When a battery cartridge is pushed home, a plug on its rear wall meets a socket it can't see. This part is the plug's insulating body.

Datum: the wall's outer face (y outward), the window's centre (x across, z up).

- Wall: 1 mm steel, window 47.2 × 17.4 mm. Fitted from outside without tools or screws, the plug must float ±1.4 mm in z.
- Two 4 mm pins at x ±10, pressed in from outside, with tips at y 3. Inside, they are soldered to a board whose face is at y −13.
- Socket: two tubes at x ±10, 9 mm thick at the root and 8.4 at the nose. Home, their noses reach y −8 and their flange y 20; 2 mm of overtravel must remain.
- The battery is live, nominally ±192 V about neutral and up to about ±220 V on charge, 28 A. With the cartridge out, no 12 mm test finger may touch a pin.
- Flame-retardant, 0 to 40 °C. 16,000 a year.

Safety comes from depth and width together. Each pin stands in a cell of its own, its tip 15 mm below the mouth, and the 9.4 mm bore is too narrow for a 12 mm finger.

The same bore guides the socket's tube with about 0.3 mm of play all round. A funnel 4.5 mm deep opens to 13.6 mm and catches a tube that arrives off centre. The mouth at y 18 and the cell's floor at y −10 both leave the 2 mm of overtravel.

Pushing home presses a 44 × 30 mm flange on the wall, so the two spring clips only resist withdrawal. Each clip is a V that folds in through the window and catches behind the sheet. Between the cells' 13.4 mm rear ends and the window's edges there is room for the plug to float. The catches stand 1.2 mm behind the flange, which leaves the 1 mm sheet 0.2 mm of play. A gap of exactly 1 mm would leave none: a sheet a few hundredths thicker would keep them from springing out, or pinch the plug so that it couldn't float.

At 16,000 a year I injection-mould it in flame-retardant polycarbonate, which is tough enough for the clips. Their sides taper 4°, and the flange is open in front of them. The mould halves can then shut on each other there, and no slides are needed.

The part in FreeCAD (millimetres):

```python
"""Cartridge plug."""

import math

import FreeCAD as App
import Part
from FreeCAD import Vector

DRAFT = 1
CELL_DRAFT = 0.6
ROOT_R = 0.6
TRAY_T = 1
PLUG_L = 18
PLUG_TAIL = 13
PIN_X = 10
PIN_D = 4
CELL_D = 13.4
CELL_BORE = 9.4
CELL_FLOOR = -10
FUNNEL_L = 4.5
CELL_NOSE = 15.6
PLUG_ARM = 23.5
BARB = 0.7
CLIP_PLAY = 0.2  # of the sheet between flange and catches, so that the plug floats
PIN_SEAT = (-PLUG_TAIL, CELL_FLOOR)
CONTACT_PRESS = 0.08
CLIP_L, CLIP_GAP_L, CLIP_W = 12.5, 11, 10
CLIP_TAPER = 4  # degrees a side; the halves of the mould shut on each other flush with these sides
BACK = Vector(0, 1, 0)


def both(size):
    return (-size, size)


def cones(d, xs, start, end, draft):
    """Cones along y; with draft, in degrees, they narrow from start to end."""
    length = abs(end - start)
    end_r = d / 2 - length * math.tan(math.radians(draft))
    return [Part.makeCone(d / 2, end_r, length, Vector(x, start, 0), BACK * (end - start)) for x in xs]


def holes(d, xs, start, end):
    return [Part.makeCylinder(d / 2, end - start, Vector(x, start, 0), BACK) for x in xs]


def faces_at(casting, y):
    return [
        face
        for face in casting.Faces
        if isinstance(face.Surface, Part.Plane)
        and abs(face.normalAt(0, 0).y) > 0.99999
        and abs(face.CenterOfMass.y - y) < 0.01
    ]


def roots_at(casting, *levels):
    """The inside corners where walls rise from the faces at these y."""
    roots = []
    for y in levels:
        for face in faces_at(casting, y):
            for edge in face.Edges:
                middle = edge.valueAt((edge.FirstParameter + edge.LastParameter) / 2)
                probe = Part.Vertex(middle + face.normalAt(0, 0) * 0.2)
                if casting.distToShape(probe)[0] < 0.1:
                    roots.append(edge)
    return roots


def clip_gap(reach, t):
    return [(reach - 3.5, 0), (reach - 3.25, CLIP_GAP_L), (reach - 2, CLIP_GAP_L), (reach - 0.9, t - 1), (reach, t - 1), (reach, t), (reach + BARB, t)]


def spring_clip(reach, t):
    """A V-shaped clip as (across, deep): a leg through the window, and a wing that comes back to catch behind a sheet t thick."""
    return [*clip_gap(reach, t), (reach - 0.6, CLIP_L), (reach - 4.7, CLIP_L), (reach - 5, 0)]


PINS = both(PIN_X)

wide, throat = 2 * (PLUG_ARM - 3.5), PLUG_L - FUNNEL_L

# Clips, narrowing towards their tips
half_w = CLIP_W / 2
tip_w = half_w - PLUG_TAIL * math.tan(math.radians(CLIP_TAPER))
across = 1.5 * PLUG_ARM
taper = Part.makeWedge(
    -across, -PLUG_TAIL, -tip_w, -half_w, -across,
    across, 0, tip_w, half_w, across,
)
clips = []
for side in both(1):
    points = [Vector(side * u, -v, -CLIP_W) for u, v in spring_clip(PLUG_ARM, TRAY_T + CLIP_PLAY)]
    profile = Part.Face(Part.makePolygon(points + points[:1]))
    clips.append(profile.extrude(Vector(0, 0, 2 * CLIP_W)).common(taper))

# Plate
plate = Part.makeBox(wide + 4, 2, 30, Vector(-wide / 2 - 2, 0, -15))
corners = [edge for edge in plate.Edges if edge.BoundBox.YLength > 1]
plate = plate.makeFillet(2, corners)
plate = plate.cut([
    Part.makeBox(4, 2, CLIP_W + 2, Vector(x - 2, 0, -CLIP_W / 2 - 1))
    for x in both(wide / 2 + 2)
])  # open in front of the clips

# Plug
noses = cones(CELL_NOSE, PINS, 2, PLUG_L, CELL_DRAFT)
cells = cones(CELL_D, PINS, 0, -PLUG_TAIL, DRAFT)
plug = plate.multiFuse(noses + cells + clips).removeSplitter()
plug = plug.makeFillet(ROOT_R, roots_at(plug, 2, 0, -CLIP_GAP_L))
plug = plug.cut(cones(CELL_BORE, PINS, throat, CELL_FLOOR, CELL_DRAFT))
plug = plug.cut(cones(CELL_BORE, PINS, throat, PLUG_L, -25))  # funnel for the socket's tube
plug = plug.makeFillet(ROOT_R, roots_at(plug, CELL_FLOOR))
plug = plug.cut(holes(PIN_D - CONTACT_PRESS, PINS, *PIN_SEAT))

result = plug
Part.show(result)
```
